A farmer pushes this pin by hand through a subsoiler's clevis and the ball of the tractor's lower link. The clevis has two 15 mm plates, 67 mm apart, with 29 mm holes; the ball is 45 mm wide and can float between them. ISO 730 category 2 sets the pin at 27.79 to 28 mm. An 11 mm linch pin with a 15 mm head, whose ring snaps over shafts up to 32 mm, must keep it in. The steady pull is 27.5 kN, and a stone strike can reach 80 kN. It stays outdoors in mud; 600 a year.

The standard leaves only strength and length to choose. I turn the pin to 27.9 mm from C45, then quench and temper it. With the ball in mid-gap, 80 kN × (82/4 − 45/8) mm = 1.19 kN m, or 560 MPa in the outer fibres. That exceeds the 430 MPa yield usual for this steel and size, but the full section holds about 1.56 kN m, so the pin may take a slight set and does not fold. At 1.5 times the steady pull it sees 290 MPa.

The head, 38 mm across and 12 mm high, cannot pass the hole. The shaft is 140 mm long, with a 12 mm cross hole 121 mm from the head. Over the 97 mm clevis that leaves about 16 mm of end float, so the linch pin goes in easily with mud about. A 4 mm tapered lead finds the ball. Zinc plating with yellow passivation slows rust.

CAD program (FreeCAD, mm):

```python
"""Hitch pin."""

import math

import FreeCAD as App
import Part
from FreeCAD import Vector

HITCH_PIN_D = 27.9
LINCH_HOLE = 12
HITCH_PIN_L, HITCH_HEAD_D, HITCH_HEAD_H, HITCH_PIN_END, HITCH_LEAD = 140, 38, 12, 19, 4
PIN_CHAMFER = 1.5
CENTRE_DEPTH = 3  # centre hole in a pin's tip


def tan(angle):
    return math.tan(math.radians(angle))


d = HITCH_PIN_D
length = HITCH_PIN_L
head_d = HITCH_HEAD_D
head_h = HITCH_HEAD_H
lead = HITCH_LEAD
hole = LINCH_HOLE
end = HITCH_PIN_END

profile = Part.makePolygon(
    [
        Vector(0, 0, head_h),
        Vector(head_d / 2 - PIN_CHAMFER, 0, head_h),
        Vector(head_d / 2, 0, head_h - PIN_CHAMFER),
        Vector(head_d / 2, 0, 0),
        Vector(d / 2, 0, 0),
        Vector(d / 2, 0, lead - length),
        Vector(d / 2 - lead / 2, 0, -length),
        Vector(CENTRE_DEPTH * tan(30), 0, -length),
        Vector(0, 0, CENTRE_DEPTH - length),
        Vector(0, 0, head_h),
    ]
)
part = Part.Face(profile).revolve(Vector(0, 0, 0), Vector(0, 0, 1), 360)
linch_hole = [
    Part.makeCylinder(hole / 2, d, Vector(0, 0, end - length), Vector(side, 0, 0))
    for side in (1, -1)
]

result = part.cut(linch_hole)
Part.show(result)
```
